At the back of a spindle motor, 3,000 a year, this duct leads air from a bevelled square, 258 mm across, into a 200 x 70 mm axial fan of 2 kg that must come out rearward with its lead. From the bracket's face (z = 0), M6 screws hold it on a 298 mm circle at 45 degrees, and an encoder cover reaches z 32; the fan's 228 mm flange is 5 mm thick, with M5 screws on a 214 mm circle at 45 degrees through it and a 2.5 mm guard, and its lead runs along the fan at 60 degrees, out to 108 mm. A terminal box above rests an M5 foot at z 92, 127.1 mm over the axis, pressing with 575 N, and two cables with 20 mm grommets drop through at z 13, x -30 and 60.

The change from square to round, with bosses and a rail, is a die casting's work: A380, walls of 3.5 mm, about 1 degree of draft.

A cone blends the bevelled square into a round body of 124 mm radius within the first 31 mm. The fan's flange seats at z 109, which puts the fan's front at z 44, 12 mm behind the encoder cover. The opening is 202 mm, with a round bay at 60 degrees that lets the lead through, so fan and lead leave together.

Bosses behind the seat make its M5 threads 8.5 mm deep, just what a 16 mm screw has left after guard and flange. The corner screws sit in pockets, their heads bearing 7 mm from the front face.

On top, a rail 16 mm wide takes the box's foot and its 575 N. It is cored out to keep the walls even, and left solid round the M5 thread.

The model, in CadQuery:

```python
"""Fan housing."""

from math import cos, radians, sin, tan
import cadquery as cq

HALF, BEVEL = 129, 94  # eight-sided: half its width, and where the bevels begin
STATOR_AT, STATOR_L = 68, 185
REAR_AT, REAR_L = STATOR_AT + STATOR_L, 60
CORNER_PCD = 298
GROMMET_HOLE = 20
HOUSING_AT, HOUSING_L, HOUSING_R, HOUSING_WALL = REAR_AT + REAR_L, 122, 124, 3.5
CONE_L, CONE_SLOPE, CORNER_SEAT = 31, 1.5, 7
FAN_R = 100
FAN_PCD = 214
FAN_SEAT, FAN_BOSS = 109, 5  # the fan comes out at the rear with its lead, which bares the encoder
FAN_LEAD_ANGLE = 60
RAIL_W, RAIL_L, TAIL_Z = 16, 102, 92  # a rail on top carries the terminal box's overhang
BOX_AT = 330.5
CABLE_HOLES = [(-4.5, -30), (-4.5, 60)]  # encoder, fan: along the motor from the terminal box's middle, and across
CLEAR = {3: 3.4, 4: 4.5, 5: 5.5, 6: 6.6}


def circle_of(pcd, count=4, start=45):
    return [(pcd / 2 * cos(radians(a)), pcd / 2 * sin(radians(a))) for a in (start + i * 360 / count for i in range(count))]


def turned(*profile):
    """A solid about Z from the corners (r, z) or (r, z, fillet) of its section."""
    points = [p[:2] for p in profile]
    section = cq.Sketch().polygon([*points, points[0]])
    for p in profile:
        if len(p) == 3:
            section = section.vertices(cq.selectors.NearestToPointSelector((p[0], p[1], 0))).fillet(p[2]).reset()
    return cq.Workplane("XZ").placeSketch(section).revolve(360, (0, 0, 0), (0, 1, 0))


def octagon(inset=0):
    a, b = HALF - inset, BEVEL - inset * tan(radians(22.5))
    return [(a, -b), (a, b), (b, a), (-b, a), (-a, b), (-a, -b), (-b, -a), (b, -a)]


MOUTH_R = HALF - 0.3
RAIL_R = MOUTH_R - TAIL_Z * tan(radians(1))  # under the box's tail foot


def housing_form(inset, length):
    """Eight-sided at the bracket, then a cone, then round."""
    r, cone = HOUSING_R - inset, CONE_L - inset / 2
    mouth = cq.Workplane("XY").polyline(octagon(HALF - MOUTH_R + inset)).close().extrude(length, taper=1)
    return mouth.intersect(
        turned((0, 0), (r + CONE_SLOPE * cone, 0), (r, cone, 2), (r - (length - cone) * tan(radians(1)), length, 1.5), (0, length))
    )


def corner_pockets(width, z):
    pockets = (
        cq.Workplane("XY", origin=(0, 0, z))
        .polarArray(CORNER_PCD / 2 + 10, 45, 360, 4)
        .slot2D(20 + width, width)
        .extrude(CONE_L, taper=-3)
    )
    return pockets.faces("<Z").edges().fillet(0.8) if z > 0 else pockets


def housing_outside():
    rail = cq.Workplane("XY").center(0, MOUTH_R / 2).rect(RAIL_W, MOUTH_R).extrude(RAIL_L, taper=1)
    seat = turned((0, FAN_SEAT), (HOUSING_R - 6, FAN_SEAT, 1.5), (HOUSING_R - 5.5, HOUSING_L), (0, HOUSING_L))
    opening = cq.Workplane("XY", origin=(0, 0, FAN_SEAT)).circle(FAN_R + 1).extrude(-HOUSING_WALL, taper=3)
    lead = (  # lets the fan's cable by
        cq.Workplane("XY", origin=(0, 0, FAN_SEAT))
        .pushPoints(circle_of(2 * (FAN_R + 1), 1, FAN_LEAD_ANGLE))
        .circle(10)
        .extrude(-HOUSING_WALL, taper=3)
    )
    return (
        housing_form(0, HOUSING_L)
        .union(rail)
        .cut(corner_pockets(13, CORNER_SEAT))
        .cut(seat)
        .cut(opening)
        .cut(lead)
    )


def housing_room():
    channel = (  # cores the rail out, up to its thread
        cq.Workplane("XY")
        .center(0, (MOUTH_R - HOUSING_WALL) / 2)
        .rect(RAIL_W - 2 * HOUSING_WALL, MOUTH_R - HOUSING_WALL)
        .extrude(TAIL_Z - 6, taper=1)
    )
    boss = cq.Solid.makeCone(5, 5.3, FAN_BOSS)
    bosses = (
        cq.Workplane("XY", origin=(0, 0, FAN_SEAT - HOUSING_WALL - FAN_BOSS))
        .pushPoints(circle_of(FAN_PCD))
        .eachpoint(lambda loc: boss.moved(loc), True)
    )
    return (
        housing_form(HOUSING_WALL, FAN_SEAT - HOUSING_WALL)
        .union(channel)
        .cut(corner_pockets(18, 0))
        .cut(bosses)
    )


HOUSING_HOLES, HOUSING_HOLE_DEPTH = [(y, x + BOX_AT - HOUSING_AT) for x, y in CABLE_HOLES], 26

part = housing_outside().cut(housing_room())
for places, d in ((circle_of(CORNER_PCD), CLEAR[6]), (circle_of(FAN_PCD), 5)):
    part = part.cut(cq.Workplane("XY").pushPoints(places).circle(d / 2).extrude(HOUSING_L))
part = part.cut(
    cq.Workplane("XZ", origin=(0, HALF, 0)).pushPoints(HOUSING_HOLES).circle(GROMMET_HOLE / 2).extrude(HOUSING_HOLE_DEPTH)
)
part = part.cut(cq.Workplane("XZ", origin=(0, HALF, TAIL_Z)).circle(5 / 2).extrude(HALF - RAIL_R + 10))

result = part
```
